- Floor of a 1:12 model excavator's upper body; 200 yearly, indoors.
- Datum: slewing axis, top face; X rearward, cab at −Y. Places as X/Y, mm.
- Slewing hub below, Ø54: M4 on Ø38 at 15, 60, 120, 165, 240, 300°; 4 mm dowels at 90, 270°.
- Slewing motor above, radius 51.5 at −14°: 12 mm boss, four M3 on Ø24. Its pinion meshes round the hub.
- Screwed from below: counterweight M6 238/−60, 238/0, 238/60; pump M4 66/58, 66/86; valves M4 131/33, 162/−17; tank M3 186±31.5/76±16.5; cab M3 −58/−94, −12/−94, −52/−36.
- M3 from above: board 128±34/−60±24; battery posts 178/−82, 216/−82, 216/33, 178/−32; cover studs 35/−94, 163/−94, −17/94, 137.5/94.
- M3 from below: gear guard, radius 52 at 90, 200, 280°.
- Boom cheeks, 4 mm thick, X−73 to 26, 41 mm high at the axis: Y −6.5, 38.5; cylinder lugs, 18 mm long: −64/−20, −64/52.
- Leads at 0/4; speaker −25/68.
- Covers: Y±100, X−50 to 224; counterweight to 258; cab to −107.
- Arm moment: 56 N m.

Everything in the upper body stands on this plate, so I want one flat, weldable piece: S235, laser-cut, with the holes drilled in a jig.

The thickness is 6 mm. The counterweight's countersunk M6 heads take 3.4 mm of it and leave 2.6 mm to pull on. The arm's moment can't spread over the plate's whole width, for it leaves through the 54 mm hub. There the holes leave 54 − 12.2 − 2 x 4.1 = 33.6 mm, and the plate alone would bear 56,000 / (33.6 x 6² / 6) = 278 N/mm², over S235's 235. The welded cheeks carry it. Only the one at Y −6.5 crosses the hub, but 4 mm thick and 41 mm high at the axis, even alone it bears only 56,000 / (4 x 41² / 6) = 50 N/mm².

The gears need their 51.5 mm. Welding the cheeks and lugs would pull ready-made holes out of place, so the two dowel holes and the motor's 12.05 mm seat are reamed afterwards, in one jig. The dowel holes are 4.1 mm, which lets the loaded deck drop onto the hub.

Screws from below are countersunk, except the gear guard's three, which thread into the plate. The outline follows cab, covers and the bowed tail, and runs forward to X−76 under the cheeks and lugs. Six 6 mm holes let the speaker sound downward, and a 12.2 mm hole takes the leads' grommet.

The model, in CadQuery:

```python
"""Deck. Its top lies at z = 0."""

import math
import cadquery as cq

CLEAR = {1.6: 1.8, 2: 2.4, 3: 3.4, 4: 4.5, 6: 6.6}  # clearance holes
PLAY = 0.05  # the slewing motor's seat is this much wider than its boss
MODULE = 1
RING_TEETH = 86
PINION_TEETH = 17
SLEW_PCD = 38
DECK_BOLTS = (15, 60, 120, 165, 240, 300)
DECK_DOWELS = (90, 270)
DOWEL_SEAT = 4.1
GUARD_LUG_R = 52
GUARD_LUGS = (90, 200, 280)
LEAD_WAY, LEAD_WAY_D = (0, 4), 12.2  # the travel leads pass the deck here
SLEW_MOTOR_ANGLE = -14
SLEW_MOTOR_PCD = 24
MOTOR_BOSS = 12
SLEW_MOTOR_R = MODULE * (RING_TEETH + PINION_TEETH) / 2
DECK_T = 6
BODY_HALF = 100
DECK_FRONT = -76
WEIGHT_TAIL = 258
WEIGHT_BOW = 9
WEIGHT_CORNER = 7
WEIGHT_BOLTS = [(238, y) for y in (-60, 0, 60)]
SHELL_LUGS, LUG_PITCH = [(30, -94), (158, -94), (-22, 94), (132.5, 94)], 10  # the shell lifts off, for the battery, fuse and filler
CAB_RIGHT = -30
CAB_LUGS = [(-58, -94), (-12, -94), (-52, -36)]
PUMP_AT = (52, 72, 134)
MOUNT_L = 28
TANK_AT = (186, 76)
TANK_L = 72
TANK_W = 42
TANK_BOLTS = [(x * (TANK_L / 2 - 4.5), y * (TANK_W / 2 - 4.5)) for x in (-1, 1) for y in (-1, 1)]
VALVE_AT = (121, 8, 126)
VALVE_BOLTS = [(10, 25), (41, -25)]
BOARD_AT = (128, -60)
BOARD_L = 76
BOARD_W = 56
BOARD_HOLES = [(x * (BOARD_L / 2 - 4), y * (BOARD_W / 2 - 4)) for x in (-1, 1) for y in (-1, 1)]
TRAY_AT = (197, -27)
TRAY_HOLES = [(-19, -55), (19, -55), (19, 60), (-19, -5)]
SPEAKER_AT = (-25, 68)


def polar(radius, degrees):
    return radius * math.cos(math.radians(degrees)), radius * math.sin(math.radians(degrees))


def circle_of(diameter, count, start=0):
    return [polar(diameter / 2, start + 360 * k / count) for k in range(count)]


DOWN = (0, 0, -1)
SLEW_MOTOR_AT = polar(SLEW_MOTOR_R, SLEW_MOTOR_ANGLE)


def guard_screws():
    return [polar(GUARD_LUG_R, way) for way in GUARD_LUGS]


def on_hub(angles):
    return [polar(SLEW_PCD / 2, way) for way in angles]


def pump_feet():
    return [(PUMP_AT[0] + MOUNT_L / 2, PUMP_AT[1] + dy) for dy in (-14, 14)]


def around(centre, points):
    return [(centre[0] + p[0], centre[1] + p[1]) for p in points]


def on_lugs(end):
    """One hole of each shell lug: 1 for the stud that locates it, -1 for its magnet."""
    return [(x + end * LUG_PITCH / 2, y) for x, y in SHELL_LUGS]


def countersink(body, d, places):
    """Through holes for ISO 10642 screws, their heads in the underside."""
    underside = cq.Workplane(cq.Plane((0, 0, -DECK_T), (1, 0, 0), DOWN))  # its y runs backwards
    return (
        body.copyWorkplane(underside)
        .pushPoints([(x, -y) for x, y in places])
        .cskHole(CLEAR[d], 2 * 1.12 * d, 90)
    )


# the plan, with its bowed tail
deck = (
    cq.Workplane("XY")
    .moveTo(WEIGHT_TAIL - WEIGHT_BOW, -BODY_HALF)
    .threePointArc((WEIGHT_TAIL, 0), (WEIGHT_TAIL - WEIGHT_BOW, BODY_HALF))
    .lineTo(DECK_FRONT, BODY_HALF)
    .lineTo(DECK_FRONT, CAB_RIGHT + 1)
    .lineTo(-107, CAB_RIGHT + 1)
    .lineTo(-107, -BODY_HALF)
    .close()
    .extrude(-DECK_T)
)
deck = deck.edges("|Z").edges(">X").fillet(WEIGHT_CORNER)
deck = deck.edges("|Z").edges(cq.selectors.NearestToPointSelector((DECK_FRONT, BODY_HALF, -DECK_T / 2))).fillet(6)
deck = (
    deck.edges("|Z")
    .edges(cq.selectors.BoxSelector((-108, -BODY_HALF - 1, -DECK_T - 1), (DECK_FRONT + 1, CAB_RIGHT + 2, 1)))
    .fillet(2)
)

for d, places in (
    (3, CAB_LUGS + around(SLEW_MOTOR_AT, circle_of(SLEW_MOTOR_PCD, 4, 45)) + around(TANK_AT, TANK_BOLTS)),
    (4, pump_feet() + around(VALVE_AT, VALVE_BOLTS)),
    (6, WEIGHT_BOLTS),
):
    deck = countersink(deck, d, places)

deck = deck.copyWorkplane(cq.Workplane("XY"))
deck = deck.pushPoints([LEAD_WAY]).hole(LEAD_WAY_D)
deck = deck.pushPoints([SPEAKER_AT] + around(SPEAKER_AT, circle_of(22, 5))).hole(6)
deck = deck.pushPoints(on_hub(DECK_BOLTS)).hole(CLEAR[4])
# reamed after welding, in one jig with the seat of the slew motor's boss, which fixes the gears' centres
deck = deck.pushPoints(on_hub(DECK_DOWELS)).hole(DOWEL_SEAT)
deck = deck.pushPoints([SLEW_MOTOR_AT]).hole(MOTOR_BOSS + PLAY)
deck = deck.pushPoints(
    around(BOARD_AT, BOARD_HOLES) + around(TRAY_AT, TRAY_HOLES) + guard_screws() + on_lugs(1)
).hole(3)  # M3

result = deck
```
